The 3 mm floor of a drone's battery bay needs stiffening along its middle, where a spray lance hangs below it, and a water valve that carries the supply hose's pull of 110 N. From the floor's centre (x port, y aft, mm), M4 screws pass down to the lance's saddles at (±12, −84) and (±12, −16), the valve's block at (0, 58) and (0, 84), and a tie at (0, 122), and M3 screws to a box at (±16, 25) and (±16, 105). Two more M4 screws, at (±17, −107), hold a battery stop on top of the stiffener, ahead of the battery. The floor's air windows begin 27 from the middle, and the battery passes 8 above the floor, over screw heads 2.2 high. A 3 g landing of the 1.1 kg lance, centred 0.8 m ahead of its front saddle, gives 26 N m; 300 a year.

The lance's 26 N m reaches the floor as 26 / 0.068 = 0.38 kN up at one saddle and down at the other. A thicker floor would resist it but add mass over its whole area, so I double only the middle.

The strip is laser-cut 7075-T6, 4 mm thick, with its small holes drilled in a jig. Even if the two sheets slide on each other, (4³ + 3³) / 3³ makes this strip 3.4 times as stiff as the floor alone where it is full width. Between the saddles a slot leaves 28 of its 50 mm, and (0.56 × 4³ + 3³) / 3³ gives 2.3 times. With screw heads it stands 6.2 mm high, which leaves 1.8 mm under the battery.

It is 50 mm wide, so it stays clear of the air windows. It runs from the battery stop to behind the valve, and its tail narrows round the tie screw. A slot of 56 × 22 mm between the saddles saves mass and leaves 14 mm of metal on each side.

CAD program (build123d, mm):

```python
"""Keel. A doubler on the floor that spreads the lance's moment and the hose's pull"""

from build123d import *

SADDLES = (-84, -16)
SADDLE_SCREW = 12
BOX_SCREWS = [(x, y) for x in (16, -16) for y in (25, 105)]
VALVE_BLOCK_SCREWS = (58, 84)
KEEL_T = 4
STOP_SCREW = (17, -107)
SIDES = (1, -1)
CLEAR = {2: 2.4, 2.5: 2.9, 3: 3.4, 4: 4.5, 5: 5.5, 6: 6.6, 8: 9}


def outline(points, radius=0, hollow_radius=None, radii=None):
    """The face of an anticlockwise polygon with its outer and its hollow corners rounded. radii: corners that have a radius of their own."""
    face = Face(Wire.make_polygon(points))
    for k, point in enumerate(points):
        here = Vector(point)
        convex = (here - Vector(points[k - 1])).cross(Vector(points[(k + 1) % len(points)]) - here).Z > 0
        size = radii[point] if radii and point in radii else radius if convex or hollow_radius is None else hollow_radius
        if size:
            face = face.fillet_2d(size, [face.vertices().sort_by_distance(here)[0]])
    return face


def both_sides(half):
    """A symmetric outline from its +x half, which runs toward +y."""
    return [*half, *[(-x, y) for x, y in reversed(half)]]


def holes(d, points):
    """Round holes in the sketch at hand."""
    return [Face(Wire.make_circle(d / 2)).moved(Pos(tuple(point)[0], tuple(point)[1])) for point in points]


SADDLE_SCREWS = [(side * SADDLE_SCREW, y) for y in SADDLES for side in SIDES]
STOP_SCREWS = [(side * STOP_SCREW[0], STOP_SCREW[1]) for side in SIDES]
KEEL_TAIL = (0, 122)
KEEL_HOLES = {CLEAR[4]: SADDLE_SCREWS + STOP_SCREWS + [(0, y) for y in VALVE_BLOCK_SCREWS] + [KEEL_TAIL], CLEAR[3]: BOX_SCREWS}

with BuildPart() as keel:
    with BuildSketch():
        add(outline(both_sides([(25, -117), (25, 113), (8, KEEL_TAIL[1] + 9)]), 5))
        with Locations((0, sum(SADDLES) / 2)):
            SlotOverall(56, 22, rotation=90, mode=Mode.SUBTRACT)
        for d, points in KEEL_HOLES.items():
            add(holes(d, points), mode=Mode.SUBTRACT)
    extrude(amount=KEEL_T)

result = keel.part
```
